An operator walking beside a road-marking robot needs its emergency stop, main switch and battery gauge on top, in a housing that sits on a flat lid with a 144 × 34 mm window for their bodies and leads. Taking the window's centre as datum, the lid has four 3.4 mm holes at ±80 and ±24 mm for screws from below, a tray begins 38 mm behind, and 60 mm ahead and 120 mm to each side are free. Both switches have 16 mm threaded barrels, 10 mm long, with 4 mm ring nuts, the gauge snaps into a panel opening of about 58 × 28 mm, the stop button is struck with the flat hand, rain must not reach the window, and 200 are made a year.

For 200 a year an injection mould doesn't pay, and the shape has an inner ledge that a simple mould couldn't release. So the box is printed from PA12 powder, which needs no supports and stands knocks.

It measures 176 × 64 × 16 mm, and its rear wall ends 6 mm short of the tray. The walls are 2.5 mm thick. The top is 3.5 mm, as it takes the blow on the stop button and still fits the 10 mm barrels with their nuts. It has two 16.2 mm holes, at 60 and 24 mm to one side of the middle, and an opening of 58.4 × 28.4 mm for the gauge on the other.

The underside is recessed 2 mm round the window. There a 2.5 mm ledge presses a 3 mm foam gasket on the lid while the outer walls stand on metal, so the squeeze is fixed, to 2 mm. Four 12 mm bosses in the corners take thread-forming screws in 2.3 mm pilots.

The model, in CadQuery:

```python
"""Control box."""

import cadquery as cq

GASKET_T = 2
BOX_W = 176
BOX_L = 64
BOX_H = 16
BOX_WALL = 2.5
BOX_TOP = 3.5
BOX_WINDOW, BOX_BOSS, BOX_BOSS_D = (72, 17), (80, 24), 12
STOP_X = -60
SWITCH_X = -24
GAUGE_X = 38


def pad(x, y, z, height, radius):
    """A centred block from z up, with rounded corners."""
    return (
        cq.Workplane("XY", origin=(0, 0, z))
        .rect(x, y)
        .extrude(height)
        .edges("|Z")
        .fillet(radius)
    )


room = (BOX_W - 2 * BOX_WALL, BOX_L - 2 * BOX_WALL)
room_z = GASKET_T + BOX_WALL
seats = cq.Workplane("XY").rarray(2 * BOX_BOSS[0], 2 * BOX_BOSS[1], 2, 2)

box = (
    pad(BOX_W, BOX_L, 0, BOX_H, 4)
    .faces(">Z")
    .edges()
    .fillet(1.5)
    .cut(pad(*room, 0, GASKET_T, 2))
    .cut(pad(*room, room_z, BOX_H - BOX_TOP - room_z, 2))
    # The way for the switches and their leads; the ledge round it presses the gasket
    .cut(pad(2 * BOX_WINDOW[0], 2 * BOX_WINDOW[1], GASKET_T, BOX_WALL, 5))
)

box = box.union(seats.circle(BOX_BOSS_D / 2).extrude(BOX_H - BOX_TOP))
box = box.cut(seats.circle(2.3 / 2).extrude(11))

box = box.cut(
    cq.Workplane("XY", origin=(0, 0, BOX_H))
    .pushPoints([(STOP_X, 0), (SWITCH_X, 0)])
    .circle(16.2 / 2)
    .extrude(-4)
)
box = box.cut(cq.Workplane("XY").center(GAUGE_X, 0).rect(2 * 29.2, 2 * 14.2).extrude(BOX_H))

result = box
```
